As the piston of a slotted cylinder moves, a soft sealing band has to be lifted out of the slot ahead of the driver's neck and laid back behind it. The steel cover strip outside must be lifted as well. One part at each end of the neck does both.

Heights are below the axis of the 25 mm bore; lengths start at the neck's end. The piston has a flat at 5 mm, 28 mm long, with two 3 mm holes, 3.3 mm deep, at ±8.3 mm across and 10 mm along. The band is 10.5 mm wide; its back must rise from 15.7 to 10.2 mm and meet a tunnel that is 11.6 mm wide down to 6.2 mm, then narrows at 45° to 6 mm. The strip must go from 20.6 to 23.6 mm. The slot is 4.5 mm wide from 18.6 to 20.6 mm, and the 3.6 mm neck must never touch it. Further in lies the band's seat, a 90° vee with its apex at 16.7 mm, open to the bore; two ridges at 14.7 mm, which hold the band, leave 4.7 mm between them. The seated band's face is flush with the bore. While braking, the side force there can reach 220 N.

Speed is 3 m/s, with grease. 6,000 a year.

Both strips rub on this part at 3 m/s, and its faces curve in several directions. Moulded acetal gives low friction and those shapes in one shot at 6,000 a year.

A saddle lifts the band by 5.5 mm. It is curved to a 25 mm radius, like the fin's back that lifts the strip, so neither gets a sharp bend. Further out, a ramp, 2.7 mm wide at its crest, presses the band to within 0.3 mm of home; the piston's wear ring and seal, which follow, do the rest. The ramp touches only the middle of the band's face and spares the thin sealing lips.

The fin is about 4.3 mm thick in the slot, 0.1 mm clear on each side, so it touches long before the neck can. It is about 9 mm long there: 220 N on 9 x 2 mm is 12 MPa, and only while braking. The same force bends the fin at its root, 5.6 mm further in: 220 x 5.6 / (9.5 x 4.4² / 6) = 40 MPa. Acetal yields at about 65 MPa, so the fin withstands a hard stop, but over a million reversals acetal bears only some 30 MPa: as drawn, the fin will not last. The slot and the ridges leave no room for a thicker one, so the part must be moulded in unfilled PEEK, which bears over 50 MPa as often and runs well in grease, in a mould made for its heat and shrinkage. Before release, an endurance run at full braking must show that this fin lasts.

Two 3.08 mm pegs press into the piston's holes, and the bore then keeps the 24.6 mm round body from dropping off. The mould parts at the flat, with 0.5° of draft.

The model, in CadQuery:

```python
"""Band guide.

The bore's axis is z, and z = 0 is the neck's end. The slot faces -y, so a height below the axis is a negative y here.
"""

from math import radians, sqrt, tan
import cadquery as cq

BORE = 25
SLOT_FACE_Y = -21
SEAT_APEX_Y = -16.7  # the band's seat is a 90 degree vee that runs out into the bore
RECESS_DEPTH = 0.4
BAND_BACK_Y = -15.7
BAND_DIP, STRIP_LIFT = 5.5, 3  # in the driver the band runs so far inward, and the strip so far outward
STRIP_Y = SLOT_FACE_Y + RECESS_DEPTH
BODY_D = 24
BODY_L = 100
NECK_L = 44
BODY_FLAT_Y = -5
TUNNEL_W = 11.6
TUNNEL_FOOT_W = 6
TUNNEL_FLANK_Y = -6.2
GUIDE_D, GUIDE_L, GUIDE_PLAY, GUIDE_DRAFT, GUIDE_SHUT = 24.6, (BODY_L - NECK_L) / 2, 0.1, 0.5, 5
GUIDE_END = GUIDE_L - 0.7  # stops short of the flat's end, where the piston's next part begins: room for the mark of the moulding's gate
GUIDE_R, GUIDE_CREST, SADDLE_L = 25, 1.5, 10.5  # every face that band or strip runs on has this radius
FIN_W, FIN_APEX_Y = 4.4, SEAT_APEX_Y + 0.5
RAMP_W, RAMP_Y, RAMP_FROM, ROOF_T = 3, -12.2, 13, 1.5
PEG_D = 3
PEG_L = 3
PEG_PRESS = 0.08
PEG_X = 8.3
PEG_Z = 10


def both_sides(half):
    """The corners of an outline that is symmetric about x = 0, from those on the right."""
    return half + [(-x, y) for x, y in reversed(half)]


def hump(y, way, crest, z):
    """The point (y, z) at z of an arc of GUIDE_R whose crest stands at y and bulges toward way."""
    return y - way * (GUIDE_R - sqrt(GUIDE_R ** 2 - (z - crest) ** 2)), z


GUIDE_TOP = cq.Plane((0, BODY_FLAT_Y, 0), (1, 0, 0), (0, -1, 0))  # seen from the slot: x across, y along the stroke


def band_trough():
    """The band's way over the saddle, open toward the piston's flat. Its ends lean, for the mould to shut on."""
    crest, half, foot = BAND_BACK_Y + BAND_DIP, TUNNEL_W / 2, TUNNEL_FOOT_W / 2
    ends = (
        cq.Workplane(GUIDE_TOP)
        .polyline(both_sides([(BODY_D / 2, -0.5), (BODY_D / 2, SADDLE_L)]))
        .close()
        .extrude(BORE / 2, taper=GUIDE_SHUT)
    )
    return (
        cq.Workplane("XY", origin=(0, 0, GUIDE_CREST))
        .polyline(both_sides([(half + 0.6, 0), (half + 0.2, TUNNEL_FLANK_Y), (foot, TUNNEL_FLANK_Y + foot - half - 0.2), (foot - 0.1, crest)]))
        .close()
        .revolve(360, (0, crest - GUIDE_R, 0), (1, crest - GUIDE_R, 0))
        .intersect(ends)
    )


fin, fin_y, half, peg = FIN_W / 2, STRIP_Y - STRIP_LIFT, TUNNEL_W / 2, (PEG_D + PEG_PRESS) / 2
height, lean = BODY_FLAT_Y - fin_y, tan(radians(GUIDE_DRAFT))

fin_body = (
    cq.Workplane("XY")
    .polyline(both_sides([(GUIDE_D / 4, FIN_APEX_Y + GUIDE_D / 4), (fin, FIN_APEX_Y + fin), (fin - (FIN_APEX_Y + fin - fin_y + 1) * lean, fin_y - 1)]))
    .close()
    .extrude(GUIDE_L)
)
stroke = (
    cq.Workplane(GUIDE_TOP)
    .polyline(both_sides([(GUIDE_D, GUIDE_PLAY), (GUIDE_D, GUIDE_END)]))
    .close()
    .extrude(height + 1, taper=GUIDE_DRAFT)
)
guide = cq.Workplane("XY").circle(GUIDE_D / 2).extrude(GUIDE_L).union(fin_body).intersect(stroke)

# beyond the saddle only two cheeks and a roof are left; the fin's back is the strip's way
nose = SADDLE_L - (height - 1) * tan(radians(GUIDE_SHUT))
width = (
    cq.Workplane("XY")
    .polyline(both_sides([(half - 0.1, BODY_FLAT_Y), (half + 0.3, fin_y - 2)]))
    .close()
    .extrude(GUIDE_L)
)
channel = (
    cq.Workplane("YZ")
    .moveTo(*hump(fin_y, -1, GUIDE_CREST, 0))
    .threePointArc(hump(fin_y, -1, GUIDE_CREST, GUIDE_CREST), hump(fin_y, -1, GUIDE_CREST, nose))
    .lineTo(BODY_FLAT_Y, SADDLE_L)
    .lineTo(BODY_FLAT_Y, RAMP_FROM)
    .lineTo(BODY_FLAT_Y - ROOF_T, RAMP_FROM + 0.5)
    .lineTo(BODY_FLAT_Y - ROOF_T, GUIDE_L)
    .lineTo(fin_y - 2, GUIDE_L)
    .lineTo(fin_y - 2, 0)
    .close()
    .extrude(GUIDE_D, both=True)
    .intersect(width)
)
guide = guide.cut(channel)

# the ramp bears on the middle of the band's face, clear of the lips
start, end = RAMP_FROM + 1, GUIDE_END - GUIDE_PLAY
rib = (
    cq.Workplane("XY")
    .polyline(both_sides([(RAMP_W / 2, BODY_FLAT_Y), (RAMP_W / 2 - 0.15, RAMP_Y - 1)]))
    .close()
    .extrude(GUIDE_L)
)
ramp = (
    cq.Workplane("YZ")
    .moveTo(*hump(RAMP_Y, -1, GUIDE_L - 1, start))
    .threePointArc(hump(RAMP_Y, -1, GUIDE_L - 1, (start + end) / 2), hump(RAMP_Y, -1, GUIDE_L - 1, end))
    .lineTo(BODY_FLAT_Y - 1, end + 0.07)
    .lineTo(BODY_FLAT_Y - 1, start - 0.3)
    .close()
    .extrude(RAMP_W, both=True)
    .intersect(rib)
)
guide = guide.union(ramp).cut(band_trough())

for i in (-1, 1):
    guide = guide.union(
        cq.Workplane("XY", origin=(i * PEG_X, BODY_FLAT_Y, PEG_Z))
        .polyline([(0, 0), (peg, 0), (peg, PEG_L - 0.5), (peg - 0.3, PEG_L), (0, PEG_L)])
        .close()
        .revolve(360, (0, 0, 0), (0, 1, 0))
    )

result = guide
```
